The shaft of an arcade joystick tilts about a pivot and carries a ball knob at the top. Take the pivot's centre as datum, up positive.

The knob has an M6 thread 14 mm deep. Its flat underside must sit at +37.5, with the ball's centre at +54. A loose washer with a 10.2 mm hole slides on the shaft at about +11. The pivot is a plastic ball with an 8 mm bore, flat on top at +4, and the shaft must bear down on that flat. Below it, a spring stop and an actuator, also bored 8 mm, slide on from beneath. The actuator's lower end must be held at -43 against about 15 N from the spring, and come off for repair. There is free room down to -65.

A player may pull the ball sideways with 150 N; a gate at -40 then stops the actuator. Hands are damp and the upper part shows. The knob must be tightened with the stick assembled. 400 a year.

Bending decides the material. At the thread's root the pull gives 150 x 16.5 / (π x 4.7³ / 32) = 243 MPa, and at the pivot 150 x 54 / (π x 7.9³ / 32) = 167 MPa. Bright-drawn C45 steel has ample margin, and nickel plating protects it from damp hands.

I start from 9.52 mm (3/8 inch) bright bar and leave that diameter between +4 and +37.5, so the visible part needs no turning. Below, the stem is turned to 7.9 mm for the 8 mm bores. The step at +4 bears on the pivot.

At the top is an M6 stud 12 mm long. A 2 mm relief at its foot lets the knob seat flat on the shoulder.

A 6 mm groove at -43 takes a standard E-ring, which holds the actuator and snaps off for repair. The stem ends at -48 with a chamfer for threading on the parts, and a 1.6 mm slot where a screwdriver holds the shaft while the knob is tightened.

The model, in CadQuery:

```python
"""Stick shaft."""

import cadquery as cq

T = 18
BALL_Z = 54
BALL_SEAT = 16.5
STUD_D = 6
STUD_L = 12
RELIEF_D = 4.7
RELIEF_L = 2
SHAFT_D = 9.52  # 3/8 inch bright bar
PIVOT_DEEP = 10
PIVOT_TOP = 4
STEM_D = 7.9
STEM_END = 48
SLOT_W, SLOT_DEEP = 1.6, 1.6  # a screwdriver holds the shaft here while the ball is tightened
RING_D = 6
RING_GROOVE = 0.75
BASE_T = 4
BASE_Z = T - PIVOT_DEEP + BASE_T
STOP_T = 2.5
SPRING_L = 14
ACTUATOR_T = 6.5
NECK_L = 8
ACTUATOR_Z = BASE_Z + STOP_T + SPRING_L
RING_Z = ACTUATOR_Z + ACTUATOR_T + NECK_L
SHOULDER_Z = BALL_Z - BALL_SEAT

r, s, g, m, n = SHAFT_D / 2, STEM_D / 2, RING_D / 2, STUD_D / 2, RELIEF_D / 2
stud_end, ring_end = SHOULDER_Z + STUD_L, RING_Z + RING_GROOVE
shaft = (
    cq.Workplane("XZ")
    .polyline([
        (0, -STEM_END), (s - 0.5, -STEM_END), (s, 0.5 - STEM_END), (s, -ring_end), (g, -ring_end), (g, -RING_Z), (s, -RING_Z),
        (s, PIVOT_TOP), (r, PIVOT_TOP), (r, SHOULDER_Z), (n, SHOULDER_Z), (n, SHOULDER_Z + RELIEF_L), (m, SHOULDER_Z + RELIEF_L),
        (m, stud_end - m + n), (n, stud_end), (0, stud_end),
    ])
    .close()
    .revolve(360, (0, 0, 0), (0, 1, 0))
)
slot = (
    cq.Workplane("XY", origin=(0, 0, -STEM_END))
    .rect(SHAFT_D, SLOT_W)
    .extrude(SLOT_DEEP)
)

result = shaft.cut(slot)
```
